A robot's forearm rolls about its own length on a hollow shaft inside the elbow housing. Put zero at the housing's front face and measure rearward.

The forearm bolts on in front: its rear face is at −11, with a Ø70 pilot bore 5 mm deep and six M6 threads on Ø94. Behind zero come a lip seal for a 70 mm shaft within the first 11 mm, then two taper roller bearings of 60 mm bore at 12–29 and 194–211, with a spacer between their cones. A gear follows at 211–227, bore 58.00, with a 5 mm key. An M55 × 2 lock nut, 11 mm wide, clamps the whole row.

Drive shafts up to 16 mm thick pass through the middle. Bending at the front bearing reaches 180 N m and torque 40 N m. Screws are fitted from the rear before the housing goes on. 1,000 a year.

Everything but the flange slides on from the rear, so diameters fall in that order: 112, 70, 60, 58 and the M55 thread. I turn it from heavy C45 tube; the Ø46 bore needs only a light cut and saves weight on the arm.

The 10 mm flange carries a 4 mm spigot for the forearm's pilot. It turns 1 mm in front of the housing, so its six screws are countersunk.

The Ø70 step is the seal's track, and its end is the shoulder for the first cone. The journal stops 1 mm short of the second bearing's rear face, and the gear seat 1 mm short of the gear's. The nut therefore clamps gear, cones and spacer, not the shaft. The gear seat is 0.04 mm over size for a press; the key only sets the gear's angle.

At the front bearing, 180 N m in a 60/46 section gives 13 MPa. Seats are ground.

CAD program (CadQuery, mm):

```python
"""Tubular shaft. z runs rearward along its axis; the housing's front face, the brief's zero, is at z = -158."""

import cadquery as cq

LEAD_IN = 0.5  # chamfer on seats, spigots and shaft ends
PRESS, SLIP = 0.04, 0.04  # on and off a shaft's diameter
CLEAR = {6: 6.6}
COUNTERSUNK = 2.24  # ISO 10642 head, in diameters


def ring_grip(d):
    """What a k5 or m5 journal or a P7 seat of this size grips its bearing by."""
    return max(0.01, round(0.003 * d ** 0.5, 3))


def journal_of(bearing):
    return round(bearing[0] + ring_grip(bearing[0]), 3)


KEY = 5
KEY_LENGTH = 12
KEY_SUNK = 3

NOSE = -158
GEAR_FLOOR = 53
ROLL_BEARING, ROLL_SEAL, ROLL_NUT, ROLL_SEAT = (60, 85, 17), (70, 90, 10), (55, 75, 11), 58
ROLL_TEETH_END = 69
ROLL_FRONT = NOSE + 12
TUBE_FLANGE = NOSE - 11
TUBE_START, TUBE_END = TUBE_FLANGE - 4, 84

spigot_r = (70 - SLIP) / 2
flange_r = 112 / 2
seal_r = ROLL_SEAL[0] / 2
journal_r = journal_of(ROLL_BEARING) / 2
seat_r = (ROLL_SEAT + PRESS) / 2
nut_r = ROLL_NUT[0] / 2
relief_r = 52 / 2
bore_r = 46 / 2

# (radius, z) along the outside, then back along the bore
profile = [
    (spigot_r - LEAD_IN, TUBE_START),
    (spigot_r, TUBE_START + LEAD_IN),
    (spigot_r, TUBE_FLANGE),
    (flange_r - LEAD_IN, TUBE_FLANGE),
    (flange_r, TUBE_FLANGE + LEAD_IN),
    (flange_r, NOSE - 1 - LEAD_IN),
    (flange_r - LEAD_IN, NOSE - 1),
    (seal_r, NOSE - 1),
    (seal_r, ROLL_FRONT - LEAD_IN),
    (seal_r - LEAD_IN, ROLL_FRONT),
    (journal_r, ROLL_FRONT),
    (journal_r, GEAR_FLOOR - 1 - LEAD_IN),
    (journal_r - LEAD_IN, GEAR_FLOOR - 1),
    (seat_r, GEAR_FLOOR - 1),
    (seat_r, ROLL_TEETH_END - 1 - LEAD_IN),
    (seat_r - LEAD_IN, ROLL_TEETH_END - 1),
    (relief_r, ROLL_TEETH_END - 1),
    (relief_r, ROLL_TEETH_END + 3),
    (nut_r, ROLL_TEETH_END + 3),
    (nut_r, TUBE_END - LEAD_IN),
    (nut_r - LEAD_IN, TUBE_END),
    (bore_r + LEAD_IN, TUBE_END),
    (bore_r, TUBE_END - LEAD_IN),
    (bore_r, TUBE_START + LEAD_IN),
    (bore_r + LEAD_IN, TUBE_START),
]

# it only clocks the gear
key_middle = (GEAR_FLOOR + ROLL_TEETH_END - 2) / 2
roll_key = (
    cq.Workplane("YZ", origin=(ROLL_SEAT / 2 - KEY_SUNK, 0, key_middle))
    .slot2D(KEY_LENGTH, KEY, 90)
    .extrude(KEY_SUNK + 0.1)
)

result = (
    cq.Workplane("XZ")
    .polyline(profile)
    .close()
    .revolve(360, (0, 0, 0), (0, 1, 0))
    .cut(roll_key)
    .copyWorkplane(cq.Workplane("XY", origin=(0, 0, NOSE - 1)))
    .polarArray(94 / 2, 0, 360, 6)
    .cskHole(CLEAR[6], COUNTERSUNK * 6, 90, depth=11)
)
```
